A pool robot charges by standing on a tray. This piece holds the tray's two spring contacts up to the robot's underside.

Measure from the tray's flat top, midway between the contacts; x across, y back, z up, mm.
- The contacts are 42 apart. Each has a knurled barrel, 5 across and 11 long, a collar on top of it, 6.5 across and 1 high, and a plunger that stands 7 proud of the barrel with 6 of stroke.
- The robot's studs come to rest at z = 15.3, in an opening of 82 × 26. Round it, the robot's belly is at z = 6. Screw heads hang from the belly to about z = 3, all of them beyond x = ±68.5.
- The robot may stand up to 3 off centre sideways.
- Two 2.9 screws come up through the tray at x = ±11, y = −3. Wires come up under the contacts.
- A lamp with a 16 bezel sits in the tray at y = 51 and must stay visible.

The contacts push with a few newtons. The tray lives outdoors beside the pool. Make it for 20,000 trays a year.

The contacts have to stand above the tray yet inside the robot's opening, so the piece is a thin plate with a raised block. Black ABS, injection moulded, is enough for a few newtons. It must be a grade stabilised with carbon black, because the sun makes plain ABS brittle.

The block's top is at z = 13. The plungers then reach z = 20, and the studs at 15.3 press them in by 4.7 of their 6 mm: firm contact, with 1.3 mm left.

At its foot the block is 64 × 17 mm. In an 82 mm opening that leaves 9 mm a side, three times the robot's sideways error. The plate round it is 3 mm thick, 3 mm below the robot's belly. It ends at x = ±65, so the belly's screw heads pass beside it even with the robot 3 mm off centre.

The block is hollow, with walls of about 2.5 mm, which gives the wires room. Each contact presses into a 4.95 mm hole, 7 mm deep in its boss, until its collar rests on the block. Two posts inside take the screws, so no fastener shows on top. The plate is cut away round the lamp, and the block's back is scooped out.

The model, in OpenSCAD:

```openscad
// Contact plate. Here z = 0 is the floor under the tray: the tray's flat top is at z = 41, and the contacts are at y = -232.

$fn = 96;

DRAFT = 0.75;
STUD_X = 21;
STUD_Y = 53;
CRADLE_Y = -285;
STAGE_Z = 41;
CONTACT_Y = CRADLE_Y + STUD_Y;
TRAY_LAMP_Y = -181;
PLATE_SCREWS = [for (x = [-11, 11]) [x, CONTACT_Y - 3]];

BLOCK_TOP = 54;
BLOCK_ARC = [30, CONTACT_Y + 33];  // radius and centre of the hollow in the block's back

r = BLOCK_ARC[0];
centre = BLOCK_ARC[1];
y = CONTACT_Y;
thick = 3;
top = STAGE_Z + thick;
edge_r = 1.5;
eps = 0.01;

function slope(height, angle = DRAFT) = abs(height) * tan(angle);

// The rounded top edge of a drafted wall that stands at x at its foot.
// side is 1 for an outer wall and -1 for the wall of a hole.
function top_edge(x, draft, side = 1, steps = 16) =
    let (c = x - side * (slope(thick - edge_r, draft) + edge_r / cos(draft)))
    [for (i = [0:steps])
        let (a = draft + (90 - draft) * i / steps)
        [c + side * edge_r * cos(a), thick - edge_r + edge_r * sin(a)]];

// The solid and its mirror image on the other side.
module both() {
    children();
    mirror([1, 0, 0]) children();
}

module pin(d, z0, z1, x = 0, y = 0) {
    translate([x, y, min(z0, z1)]) cylinder(h = abs(z1 - z0), d = d);
}

// A drafted round post, d across at its tip.
module post(d, root, tip, x = 0, y = 0, draft = DRAFT) {
    wide = d / 2 + slope(tip - root, draft);
    translate([x, y, min(root, tip)])
        cylinder(h = abs(tip - root),
                 r1 = root < tip ? wide : d / 2,
                 r2 = root < tip ? d / 2 : wide);
}

// The cored hole for a thread-forming screw, d across at its mouth.
module pilot(mouth, floor, x, y, d) {
    post(d - 2 * slope(floor - mouth, 0.55), mouth - eps, floor, x, y, 0.55);
}

// A drafted block with round corners, of these sizes at its root.
module pad(x0, x1, y0, y1, root, tip, r, draft = DRAFT) {
    hull()
        for (u = [x0 + r, x1 - r], v = [y0 + r, y1 - r])
            translate([u, v, root])
                cylinder(h = tip - root, r1 = r, r2 = r - slope(tip - root, draft));
}

// The hollow under the contact block.
module block_room() {
    g = slope(eps, 2);
    difference() {
        pad(-29.5 - g, 29.5 + g, y - 6 - g, y + 6 + g,
            STAGE_Z - eps, BLOCK_TOP - 2.2, 1 + g, 2);
        post(2 * (r + 2.2 - slope(1, 2)), BLOCK_TOP, STAGE_Z - 1, 0, centre, 2, $fn = 288);
    }
}

// The flat plate with its rounded top edge.
module base() {
    corner_r = 10;
    difference() {
        hull()
            for (u = [-65 + corner_r, 65 - corner_r], v = [y - 13 + corner_r, y + 52 - corner_r])
                translate([u, v, STAGE_Z])
                    rotate_extrude()
                        polygon(concat([[0, 0], [corner_r, 0]], top_edge(corner_r, 1.5), [[0, thick]]));
        lamp_room();
    }
}

// The notch for the tray lamp, flared at the plate's top.
module lamp_room() {
    foot = 42 / 2 + slope(1, 3);
    edge = top_edge(foot, 3, -1);
    translate([0, TRAY_LAMP_Y, STAGE_Z])
        rotate_extrude($fn = 240)
            polygon(concat(
                [[0, -eps], [foot - slope(eps, 3), -eps]],
                edge,
                [[edge[len(edge) - 1][0], thick + eps], [0, thick + eps]]));
}

module block() {
    difference() {
        pad(-32, 32, y - 8.5, y + 8.5, top - 1, BLOCK_TOP, 2, 3);
        post(2 * (r - slope(1, 2)), BLOCK_TOP + 1, top - 2, 0, centre, 2, $fn = 288);
    }
}

difference() {
    union() {
        difference() {
            union() {
                base();
                block();
            }
            block_room();
        }
        for (p = PLATE_SCREWS) post(6, BLOCK_TOP - 1, STAGE_Z, p[0], p[1]);
        both() post(8, BLOCK_TOP - 1, BLOCK_TOP - 7, STUD_X, y);
    }
    for (p = PLATE_SCREWS) pilot(STAGE_Z, BLOCK_TOP - 2.2, p[0], p[1], 2.3);
    both() pin(4.95, STAGE_Z - eps, BLOCK_TOP + eps, STUD_X, y);
}
```
